Two of a toy quadcopter's four rotors turn clockwise, seen from above, and this is their propeller: 200,000 a year, each to lift 11.5 g at 26,500 rpm on 0.6 mN m. All heights are from the motor's front face, out of which a plain 0.8 mm shaft stands 4.5 mm through a fixed nose 2.2 mm across and 0.5 mm high; a cap with a 4.7 mm hole surrounds the shaft up to 1.1 mm, the body under the blades rises to 1.3 mm, and the next rotor's axis is 47 mm away. It may reach 29,000 rpm on a fresh battery, meets 1.9 mN m when it jams, will hit furniture, and must be replaceable by hand.

Polypropylene bends where a stiffer plastic would snap against a table leg, and it grips a plain shaft. The diameter is 43 mm, which leaves 4 mm to a neighbour of the same size.

The hub is 4 mm across. Its bore has three flats on 0.75 mm that the 0.8 mm shaft beds into, and a floor 3.5 mm above the hub's underside that stops the hub 0.5 mm clear of the motor's nose. Whether friction holds 1.9 mN m, about 4.8 N at the shaft's surface, is to be tested.

The blade angle falls from 22 degrees near the hub to 11 at the tip, because the tip moves faster. The blades are 0.8 to 0.9 mm thick in the middle over most of their length, so that the plastic fills them from a gate in the hub's top. A 0.3 mm fillet joins them to the hub.

The model, in build123d:

```python
"""Propeller A, drawn from the hub's underside, which lies 1 mm above the motor's face. HEIGHT, MOTOR_FACE and HUB_Z are heights above the quadcopter's feet."""

import math
from functools import cache
from build123d import *

HEIGHT = 33
DRAFT = 1.5
LEAD_IN = 0.4
MOTOR_FACE = 25.7
SHAFT_OUT = 4.5
PROP_D = 43
HUB_D = 4
HUB_H = 6.3
HUB_Z = HEIGHT - HUB_H
HUB_FLAT_D = 1.1
HUB_DIMPLE = (0.85, 0.3)  # diameter, depth
HUB_DOME_H = 2.3
HUB_BORE_D = 0.95
HUB_GRIP_D = 0.75  # between three flats in the bore
HUB_BORE_DEPTH = MOTOR_FACE + SHAFT_OUT - HUB_Z
LEADING_EDGE = ((0.3, -1.5), (5, -3), (9, -3.75), (13, -4.2), (16.5, -4.2), (19, -3.55), (20.7, -2.4))
TRAILING_EDGE = ((20.7, 1.25), (19, 2.4), (16.5, 3.15), (13, 3.45), (9, 3.2), (5, 2.6), (0.3, 1.5))
BLADE_TIP = (PROP_D / 2, -0.55)
BLADE_ROWS = (  # radius, middle of the chord across and up, width, blade angle, thickness
    (0.2, 0, 3.25, 4.4, 31, 1),
    (5, -0.2, 2.95, 6.6, 22, 0.9),
    (10.5, -0.3, 2.7, 8.3, 17.5, 0.85),
    (16, -0.5, 2.65, 8.6, 14, 0.85),
    (22, -0.6, 2.8, 8, 11, 0.8),
)
BLADE_EDGE = 0.5
BLADE_CAMBER = 0.03
BLADE_BLEND = 0.3
STANDING = (Align.CENTER, Align.CENTER, Align.MIN)
HANGING = (Align.CENTER, Align.CENTER, Align.MAX)


def lean(height, angle=DRAFT):
    return height * math.tan(math.radians(angle))


def chord_point(row, share, lift=0):
    """A point (across, up) over a blade's camber line: share runs from -1 at the leading edge to 1 at the trailing edge."""
    _, across, up, width, angle, _ = row
    return across + share * width / 2, up - lean(share * width / 2, angle) + BLADE_CAMBER * width * (1 - share**2) + lift


def blade():
    with BuildPart() as part:
        for row in BLADE_ROWS:
            with BuildSketch(Plane.YZ.offset(row[0])):
                with BuildLine():
                    back, face = [ThreePointArc(*(chord_point(row, share, side * (BLADE_EDGE if share else row[5]) / 2) for share in (-1, 0, 1))) for side in (1, -1)]
                    Line(back @ 0, face @ 0)
                    Line(back @ 1, face @ 1)
                make_face()
        loft()
        with BuildSketch():
            with BuildLine():
                outline = Spline(*LEADING_EDGE, BLADE_TIP, *TRAILING_EDGE)
                Line(outline @ 1, outline @ 0)
            make_face()
        extrude(amount=HUB_H, mode=Mode.INTERSECT)
    return part.part


@cache
def make_propeller_a():
    """Turns clockwise, seen from above."""
    radius, shoulder, crown = HUB_D / 2, (HUB_D / 2, HUB_H - HUB_DOME_H), (HUB_FLAT_D / 2, HUB_H)
    with BuildPart() as propeller:
        with BuildSketch(Plane.XZ):
            with BuildLine():
                Polyline(crown, (0, HUB_H), (0, 0), (radius - 0.1, 0), (radius, HUB_H / 4), shoulder)
                TangentArc(shoulder, crown, tangent=(0, 1))
            make_face()
        revolve(axis=Axis.Z)
        with PolarLocations(0, 2):
            add(blade())
        fillet(propeller.edges(Select.NEW), BLADE_BLEND)
        with Locations((0, 0, HUB_H)):
            Cone(HUB_DIMPLE[0] / 2 - lean(HUB_DIMPLE[1], 10), HUB_DIMPLE[0] / 2, HUB_DIMPLE[1], align=HANGING, mode=Mode.SUBTRACT)
        # The shaft beds into three flats, and the bore's floor stops the hub clear of the motor's nose
        with BuildSketch():
            Circle(HUB_BORE_D / 2)
            RegularPolygon(HUB_GRIP_D / 2, 3, major_radius=False, mode=Mode.INTERSECT)
        extrude(amount=HUB_BORE_DEPTH, mode=Mode.SUBTRACT)
        Cone(HUB_GRIP_D / 2 + LEAD_IN, HUB_GRIP_D / 2 - 0.05, LEAD_IN, align=STANDING, mode=Mode.SUBTRACT)
    return propeller.part


result = make_propeller_a()
```
